This member ties together the two rear legs of a spraying drone's landing gear, which lean outward by 14.4 degrees and whose axes are 733 mm apart at its height. On each leg a fitting offers a level socket of 34 mm bore, with its mouth 125 mm in from the leg's axis, its floor 34 mm from it, and a 5.5 mm cross hole, fore and aft, 80 mm from it. A 2 g landing puts 1.7 kN on each leg and so pulls the member with about 0.6 kN; spray hoses are strapped along it, fertiliser drips on it, and 200 are built a year.

The pull is small, so the sockets decide the size: a round tube of 33.7 mm leaves 0.15 mm all round for glue. With a 1.5 mm wall it has 152 mm² of section, and 620 N gives 4 MPa. A thicker wall would add only weight; this one makes a brace of about 0.27 kg.

I saw it to 661 mm. Each end then stops 36 mm from the leg's axis, 2 mm short of the socket's floor, so a long tube cannot force the legs apart. That leaves 89 mm inside each socket to bond.

A 5.5 mm hole goes right through near each end, 287 mm from the middle, for a bolt that holds if the glue lets go. The rest stays plain, so hoses can be tied anywhere. Sawing, a drill jig and anodising are all it needs; 6061-T6 is ordinary tube stock.

CAD program (CadQuery, mm):

```python
"""Rear brace."""

from math import radians, tan
import cadquery as cq

arm_z = 935
root_x = 230
beam_h = 100
frame_bottom = arm_z - beam_h / 2
beam_in = 20
beam_x = root_x - beam_in
leg_splay = 14.4
brace_d, brace_wall, brace_gap, brace_bolt = 33.7, 1.5, 36, 80
rear_brace_z = 275


def leg_x(z):
    return beam_x + (frame_bottom - z) * tan(radians(leg_splay))


d = brace_d
wall = brace_wall
x0 = brace_gap - leg_x(rear_brace_z)
x1 = leg_x(rear_brace_z) - brace_gap
bolt_x = leg_x(rear_brace_z) - brace_bolt

holes = (
    cq.Workplane("XZ")
    .pushPoints([(bolt_x, 0), (-bolt_x, 0)])
    .circle(5.5 / 2)
    .extrude(d, both=True)
)

tube = (
    cq.Workplane("YZ")
    .workplane(offset=x0)
    .circle(d / 2)
    .circle(d / 2 - wall)
    .extrude(x1 - x0)
    .cut(holes)
)

result = tube
```
